M3 countersunk bolts clamp the arms of a racing quadcopter through a moulded plastic floor. Plastic creeps, so a small insert must carry the clamping force.

- Datum: the arm's underside, which the insert bears on.
- The bolt's head is a 90 degree cone, 6.72 mm across at its top, which lies 3.4 mm below the datum. Shank clearance is 3.2 mm.
- It presses into a 5.5 mm hole in a boss that ends at the datum, and must stay there when the bolt is out.
- Clamping force: take 1 kN.
- Outdoor use, -10 to 35 °C.
- 16,000 a year.

At 16,000 a year this should fall complete off a bar lathe, so I choose 6061-T6 aluminium, turned and tumbled.

The bush is 2.4 mm long. Its lower end therefore starts where the bolt's cone has narrowed to 4.72 mm, and a matching cone there receives the head. That contact has 9.5 mm² of projected area, so 1 kN gives about 105 MPa, well under the alloy's yield. The upper face has 16 mm² and presses on the arm with about 62 MPa.

The outside is 5.55 mm, a 0.05 mm press in the hole, and carries a knurl to grip the plastic. A short taper at the lower end leads it in.

CAD program (CadQuery, mm):

```python
"""Arm bush, drawn upward from its lower end at Z 0; the arm's underside is at Z 2.4. Lies between a bolt's head and the arm, so that no plastic is under preload. Its knurl isn't drawn"""

import cadquery as cq

BELLY_Z = 1.5  # the plastic floor's underside, as a height in the craft
ARM_Z = 5  # the arm's underside, likewise
M3_CLEAR = 3.2
CSK_D, CSK_SINK = 6.72, 0.1  # ISO 10642 M3, sunk just under the face
BUSH_D = 5.5
BUSH_H = 2.4
BUSH_PRESS = 0.05

BUSH_Z = ARM_Z - BUSH_H
BUSH_MOUTH = CSK_D + 2 * (BELLY_Z + CSK_SINK - BUSH_Z)  # the head's cone where it enters the bush

outside, bore = (BUSH_D + BUSH_PRESS) / 2, M3_CLEAR / 2
result = (
    cq.Workplane("XZ")
    .polyline([
        (BUSH_MOUTH / 2, 0),
        (outside - 0.1, 0),
        (outside, 0.4),
        (outside, BUSH_H),
        (bore, BUSH_H),
        (bore, BUSH_MOUTH / 2 - bore),
    ])
    .close()
    .revolve(360, (0, 0), (0, 1))
)
```
